Below the diaphragm of an air spring hangs a part that takes the load from a ball-ended rod, clamps the diaphragm against the piston and stops the upward travel. Datum is its top face, which meets the piston.

The ball stands on a hard plate, 39.7 mm across and 7 mm thick, whose underside lies 36 mm down. A ring of 38.4 mm on the rod must stay free. The diaphragm is 1.4 mm thick and lies in a recess 1.2 mm deep, which the piston's underside has outside 83 mm. Under it is a bead 3 mm wide and 2.4 mm high on an 87 mm circle. Six M5 screws on a 64 mm circle reach 13 mm in.

At rest a fixed stop ring, 124 mm in bore, has its underside 2 mm down; contact must come after 14 mm of rise. The surrounding bore is 140 mm and the floor is 45 mm down. Air at 5.5 bar presses from below, and the load is 6.4 kN. Yearly need 160.

All three jobs share one axis and one air seal, so one turned piece does them without extra joints that could leak. Aluminium 6061-T6 keeps the moving part light.

The 108 mm hub passes through the stop ring. Under it, 16 mm down, a disc of 134 mm and 6 mm thickness catches the ring by 5 mm all round. The well is 56 mm outside with a 40 mm bore, which leaves the rod's ring 0.8 mm free. It is 42 mm deep overall, 3 mm off the floor. Its 6 mm bottom carries 6400/(π × 40 × 6) = 8.5 MPa in shear at the edge.

The bead lies in a channel 4 mm wide and 2.2 mm deep. There 1.4 + 2.4 = 3.8 mm of diaphragm goes into 1.2 + 2.2 = 3.4 mm, so it is squeezed by 0.4 mm. The screw holes are blind and inside the bead, so no air reaches them. The hub's upper edge has a 2 mm radius where the rubber touches.

The model, in build123d:

```python
"""Well. Spacer, limit disc and gas-tight well in one, under z = 0."""

from build123d import *

UP = (Align.CENTER, Align.CENTER, Align.MIN)
DOWN = (Align.CENTER, Align.CENTER, Align.MAX)
EDGE = 0.5
CONE = 0.3  # height of a 118 degree drill point, in diameters
PLATE_T = 12
SCREW_D = 5
SCREW_CORE = 4.2
CHAMBER_H = 46
TOP_Z = PLATE_T + CHAMBER_H
TOP_T = 6
SPIGOT_H = 3
RING_Z = TOP_Z + TOP_T
STROKE = 14
SKIN_IN = 84
SKIN_R = 2
BEAD_W = 3
CHANNEL_W = 4
CHANNEL_DEPTH = 2.2
INNER_BEAD = SKIN_IN + BEAD_W
PISTON_Z = RING_Z - STROKE / 2
PISTON_D = 112
PISTON_PCD, PISTON_SCREWS, HUB_TAP, HUB_DRILL = 64, 6, 15, 18
HUB_D, LIMIT_D, LIMIT_T = PISTON_D - 2 * SKIN_R, 134, 6
HUB_H = PISTON_Z - (TOP_Z - SPIGOT_H - STROKE)
WELL_D, WELL_H, WELL_BORE, WELL_DEPTH = 56, 42, 40, 36


def drilled(d, depth, tap=0, tap_depth=0):
    """Cuts a blind hole downward at the current locations, with the drill's point and a tapped part."""
    Cylinder(d / 2, depth, align=DOWN, mode=Mode.SUBTRACT)
    with Locations((0, 0, -depth)):
        Cone(0, d / 2, CONE * d, align=DOWN, mode=Mode.SUBTRACT)
    if tap:
        Cylinder(tap / 2, tap_depth, align=DOWN, mode=Mode.SUBTRACT)


def rims(part, d):
    """The circular edges of that diameter, lowest first."""
    return part.edges().filter_by(GeomType.CIRCLE).filter_by(lambda e: abs(2 * e.radius - d) < 0.01).sort_by(Axis.Z)


def sleeve(outside, bore, length):
    with BuildPart() as part:
        Cylinder(outside / 2, length, align=UP)
        Hole(bore / 2)
    return part.part


def channel(d):
    """The room for a bead, under z = 0."""
    return Pos(Z=-CHANNEL_DEPTH) * sleeve(d + CHANNEL_W, d - CHANNEL_W, CHANNEL_DEPTH)


with BuildPart() as well:
    Cylinder(HUB_D / 2, HUB_H, align=DOWN)
    with Locations((0, 0, -HUB_H)):
        Cylinder(LIMIT_D / 2, LIMIT_T, align=DOWN)
    Cylinder(WELL_D / 2, WELL_H, align=DOWN)
    Hole(WELL_BORE / 2, WELL_DEPTH)
    add(channel(INNER_BEAD), mode=Mode.SUBTRACT)
    fillet(rims(well, HUB_D)[-1], SKIN_R)
    chamfer([rims(well, WELL_BORE)[-1], rims(well, WELL_D)[0]], 2 * EDGE)
    with PolarLocations(PISTON_PCD / 2, PISTON_SCREWS):
        drilled(SCREW_CORE, HUB_DRILL, SCREW_D, HUB_TAP)

result = well.part
```
